- Closes the underside of a vacuum valve body and carries the air drive below it.
- Datum: centre of the joint with the body; x long, y across.
- Body: opening 16.5 wide with round ends centred at x ±148.5, plus 32 mm circles at x ±65. M8 threads x ±110, ±158.5, y ±16.5. M4 threads x ±36.5, y −16, for knurled screws with 16 x 5 heads. 5.1 mm dowel holes x ±134, y −18.
- Drive: 187 x 48, its top 16 below the joint, M5 threads x ±86.5, y ±17.5.
- Bellows cups at x ±65: flange 43 x 3 resting on the drive, with a 34 mm spigot 3.5 higher and a 34 x 2 O-ring round it.
- Room: y ±24.5.
- Thrust parting drive and body: 1.6 kN.
- 1e-9 mbar, leak-testable, 120 °C. 400 a year.

Two vacuum joints meet in this plate, so it is milled from 6061-T6 and polished.

On top, a groove 2.6 x 1.5 mm follows the body's opening and swells round the two circles. A 2 mm FKM cord in it is squeezed by 25% before metal meets metal. A notch from the front edge to the groove lets helium reach the ring. The M5 heads are sunk outside it.

Underneath, each stepped bore takes a cup: 43.4 mm for the flange, 39.2 mm for its O-ring, 34.2 mm for the spigot.

The middle is 16 mm thick to fill the gap to the drive. The ends are only 8 mm, to save weight: half the thrust, 800 N, acts 16.5 mm from the inner screws and bends them to about 27 MPa. Four full-height pads stay between the screw heads. The front pair gives the dowels 10 mm of depth.

The part in CadQuery (millimetres):

```python
"""Bonnet. z = 0 is the underside, on the drive; the joint with the body is at z = 16."""

import cadquery as cq

DOWEL_SEAT = 4.98
POCKET_X = 148.5
STEM_X = 65
BONNET_W, BONNET_H, BONNET_END_T, THICK = 335, 16, 8, 48
FOOT_X, FOOT_L, FOOT_W = 134, 30, 11  # four pads between the screw heads
SCREW_Y = 16.5
BONNET_HOLE = 8.4
BONNET_SCREWS = [(s * x, y) for s in (-1, 1) for x in (110, 158.5) for y in (-SCREW_Y, SCREW_Y)]
JACK_HOLES = [(s * 132, 18.5) for s in (-1, 1)]
DOWELS = [(s * FOOT_X, -18) for s in (-1, 1)]
DOWEL_D = 5
DOWEL_IN = 10
THUMBS, NOTCH_W, NOTCH_H = [(s * 36.5, -16) for s in (-1, 1)], 16.6, 5.5
HOUSING_SCREWS = [(s * 86.5, y) for s in (-1, 1) for y in (-17.5, 17.5)]
HEAD_D, HEAD_SINK = 9.5, 6
RING_Y, RING_R, GROOVE_W, GROOVE_DEPTH = 10.2, 19.5, 2.6, 1.5  # for a cord of 2
SNIFF_W, SNIFF_DEPTH = 3, 0.8  # leak-test notch
HOUSING_W = 187
CUP_OD = 34
CUP_FLANGE = 43
CUP_FLANGE_T = 3
CUP_STEPS = [(CUP_FLANGE + 0.4, CUP_FLANGE_T), (CUP_OD + 2 * GROOVE_W, CUP_FLANGE_T + GROOVE_DEPTH),
             (CUP_OD + 0.2, BONNET_H + 0.5)]
FACE = THICK / 2
STEMS = (-STEM_X, STEM_X)
CLEAR = {3: 3.4, 4: 4.5, 5: 5.5, 6: 6.6}


def top():
    return cq.Workplane("XY", origin=(0, 0, BONNET_H))


def round_gate_and_stems(half_width, radius, corner):
    stems = top().pushPoints([(x, 0) for x in STEMS]).circle(radius).extrude(-GROOVE_DEPTH)
    return (
        top()
        .slot2D(2 * (POCKET_X + half_width), 2 * half_width)
        .extrude(-GROOVE_DEPTH)
        .union(stems)
        .edges("|Z")
        .filter(lambda e: abs(abs(e.Center().x) - STEM_X) < radius)
        .fillet(corner)
    )


def thumb_notches():
    return (
        cq.Workplane("XY")
        .pushPoints([(x, y - NOTCH_W / 2) for x, y in THUMBS])
        .slot2D(2 * NOTCH_W, NOTCH_W, 90)
        .extrude(NOTCH_H)
    )


def bonnet_pads():
    return cq.Workplane("XY").rarray(2 * FOOT_X, THICK - FOOT_W, 2, 2).rect(FOOT_L, FOOT_W).extrude(BONNET_H)


groove = round_gate_and_stems(RING_Y + GROOVE_W / 2, RING_R + GROOVE_W / 2, 6 - GROOVE_W / 2).cut(
    round_gate_and_stems(RING_Y - GROOVE_W / 2, RING_R - GROOVE_W / 2, 6 + GROOVE_W / 2)
)
sniff = top().center(0, -(FACE + RING_Y) / 2).rect(SNIFF_W, FACE - RING_Y).extrude(-SNIFF_DEPTH)

bonnet = (
    top()
    .rect(BONNET_W, THICK)
    .extrude(-BONNET_END_T)
    .union(cq.Workplane("XY").rect(HOUSING_W, THICK).extrude(BONNET_H))
    .union(bonnet_pads())
    .cut(thumb_notches())
    .cut(groove)
    .cut(sniff)
)

for d, depth in CUP_STEPS:
    bonnet = bonnet.cut(cq.Workplane("XY").pushPoints([(x, 0) for x in STEMS]).circle(d / 2).extrude(depth))

bonnet = (
    bonnet
    .copyWorkplane(top()).pushPoints(BONNET_SCREWS).hole(BONNET_HOLE)
    .copyWorkplane(top()).pushPoints(THUMBS).hole(CLEAR[4])
    .copyWorkplane(top()).pushPoints(HOUSING_SCREWS).cboreHole(CLEAR[5], HEAD_D, HEAD_SINK)
    .copyWorkplane(top()).pushPoints(JACK_HOLES).hole(5)
    .copyWorkplane(top()).pushPoints(DOWELS).cboreHole(DOWEL_D - 0.2, DOWEL_SEAT, DOWEL_IN, DOWEL_IN + 1)
)

result = bonnet
```
